Design the hinge pin for the ankle of a walking exoskeleton. It stays fixed in the shank's post while the foot's block swings ±20° on it.

Measure inboard from the post's inner face.
- Post: 12 mm thick, reamed 16 mm, with four M3 threads on a 24 mm circle round the hole, at 45° to the shank's length.
- Block: two lined bushes of 16 mm bore, at 0 to 12 mm and 44 to 51 mm. The block must not slide off inboard.
- Return spring: an 18 mm plunger presses up from below at 30 mm. It has two ridges of 3 mm radius, parallel to the pin, 14 mm long and 4.5 mm to each side of its axis. With the foot square, both ridge tops lie 3 mm below the pin's axis and must bear there together.

The plunger pushes with up to 860 N, then on one ridge. At every step the foot also pushes fore and aft with up to 720 N, on its middle line 111 mm inboard. Expect damp floors. 120 a year.

The ridges decide the material. One of them, 14 mm long and of 3 mm radius, carries 860 N: a contact pressure of about 850 MPa. Soft stainless would dent, so the pin is 420 stainless, hardened and then ground, which also gives the bushes a smooth, rust-resistant journal.

A flat is milled 3 mm below the axis and 22 mm long, centred on the plunger, with 2 mm fillets at its ends. Two ridges on a flat push the foot back to square from either side.

A 32 × 3 mm flange takes four M3 screws into the post and stops the pin from turning, so the flat keeps its angle. At the other end a 15.2 mm groove just beyond the second bush takes a circlip.

An 8 mm bore, 23 mm deep, lightens the flange end. At the post's face the foot's push bends the pin with 720 × 0.111 = 80 N m, or 212 MPa, which the hardened steel bears. The bore ends before the flat begins.

The part in build123d (millimetres):

```python
"""Ankle pin. Its axis is z, which points outward from an origin 5 mm inboard of the post's inner face; x points down."""

import math
from collections import namedtuple
from build123d import *

SEAT = 0.02
PITCH = {2: 0.4, 2.5: 0.45, 3: 0.5, 4: 0.7, 5: 0.8, 6: 1, 8: 1.25}
CLEAR = {2: 2.4, 2.5: 2.9, 3: 3.4, 4: 4.5, 5: 5.5, 6: 6.6, 8: 9}
REAM_LEAD = 0.6
DOWN = (Align.CENTER, Align.CENTER, Align.MAX)
Holes = namedtuple("Holes", "kind d depth places through", defaults=[False])


def polar(r, angle):
    return r * math.cos(math.radians(angle)), r * math.sin(math.radians(angle))


def circle_of(pcd, count, first=0):
    return [polar(pcd / 2, first + 360 * k / count) for k in range(count)]


def both(v):
    return -v, v


def above(points, z):
    return [Pos(x, y, z) for x, y in points]


def drilled(d, depth, places):
    return Holes("drill", d, depth, places, True)


def drill(*groups):
    """Cuts groups of holes from the part being built."""
    for h in groups:
        with Locations(*h.places):
            Cylinder((CLEAR[h.d] if h.kind == "sink" else h.d) / 2, h.depth, align=DOWN, mode=Mode.SUBTRACT)
            if h.kind == "sink":
                Cone(h.d / 2, 1.12 * h.d, 0.62 * h.d, align=DOWN, mode=Mode.SUBTRACT)
            if h.kind == "tap" and not h.through:
                Cylinder((h.d - PITCH[h.d]) / 2, h.depth + 2 * PITCH[h.d], align=DOWN, mode=Mode.SUBTRACT)
            if h.kind == "ream" and not h.through:
                Cylinder(round(h.d - 0.2, 1) / 2, h.depth + REAM_LEAD, align=DOWN, mode=Mode.SUBTRACT)


def outline(corners):
    """A face from corners (x, y) or (x, y, radius)."""
    spots, marks = [Vector(*c[:2]) for c in corners], []
    for k, (p, c) in enumerate(zip(spots, corners)):
        a, b = (spots[k - 1] - p).normalized(), (spots[(k + 1) % len(spots)] - p).normalized()
        half, r = math.radians(a.get_angle(b)) / 2, c[2] if len(c) > 2 else 0
        marks.append((p + a * (r / math.tan(half)), p + (a + b).normalized() * (r / math.sin(half) - r), p + b * (r / math.tan(half))) if r else (p,))
    edges = []
    for mark, following in zip(marks, marks[1:] + marks[:1]):
        edges += [Edge.make_three_point_arc(*mark)] if len(mark) > 1 else []
        edges += [Edge.make_line(mark[-1], following[0])] if (mark[-1] - following[0]).length > 1e-5 else []
    face = Face(Wire(edges))
    return face if face.normal_at().Z > 0 else -face


def oblong(x, y, radius=0):
    return outline([(x[0], y[0], radius), (x[1], y[0], radius), (x[1], y[1], radius), (x[0], y[1], radius)])


def chamfered(profile):
    """Corners (r, z) of a turned profile whose corners may carry a chamfer: (r, z, size)."""
    spots, out = [Vector(*c[:2]) for c in profile], []
    for k, (p, c) in enumerate(zip(spots, profile)):
        out += [p + (q - p).normalized() * c[2] for q in (spots[k - 1], spots[(k + 1) % len(spots)])] if len(c) > 2 else [p]
    return [(round(p.X, 4), round(p.Y, 4)) for p in out]


def turn(profile, mode=Mode.ADD):
    revolve(Plane.XZ * outline(chamfered(profile)), Axis.Z, mode=mode)


POST_Z = 5
POST_T = 12
POST_TOP = POST_Z + POST_T
PIN_D, PIN_END, PIN_FLANGE, PIN_FLAT, PIN_FILLET, PIN_SCREWS = 16, -50, (32, 3), 3, 2, circle_of(24, 4, 45)
PIN_GROOVE_D, PIN_HOLLOW = 15.2, (8, -3)  # DIN 471; the bore in its flange end, and where that ends
BUSH_FLANGE = (24, 1)
BARREL_Z = -25
BARREL_BORE = 18
BLOCK_Z = (-45, POST_Z - BUSH_FLANGE[1])
PIN = [(0, PIN_END), ((PIN_D - SEAT) / 2, PIN_END, 0.6), ((PIN_D - SEAT) / 2, BLOCK_Z[0] - 2.1), (PIN_GROOVE_D / 2, BLOCK_Z[0] - 2.1), (PIN_GROOVE_D / 2, BLOCK_Z[0] - 1), ((PIN_D - SEAT) / 2, BLOCK_Z[0] - 1),
       ((PIN_D - SEAT) / 2, POST_TOP), (PIN_FLANGE[0] / 2, POST_TOP), (PIN_FLANGE[0] / 2, POST_TOP + PIN_FLANGE[1], 0.4), (PIN_HOLLOW[0] / 2, POST_TOP + PIN_FLANGE[1]), (PIN_HOLLOW[0] / 2, PIN_HOLLOW[1]), (0, PIN_HOLLOW[1])]
PIN_FLAT_Z = [BARREL_Z + v for v in both(BARREL_BORE / 2 + PIN_FILLET)]
PIN_HOLES = [drilled(CLEAR[3], PIN_FLANGE[1], above(PIN_SCREWS, POST_TOP + PIN_FLANGE[1]))]

with BuildPart() as pin:
    turn(PIN)
    extrude(Plane.XZ * oblong((PIN_FLAT, PIN_D), PIN_FLAT_Z, PIN_FILLET), PIN_D, both=True, mode=Mode.SUBTRACT)
    drill(*PIN_HOLES)

result = pin.part
```
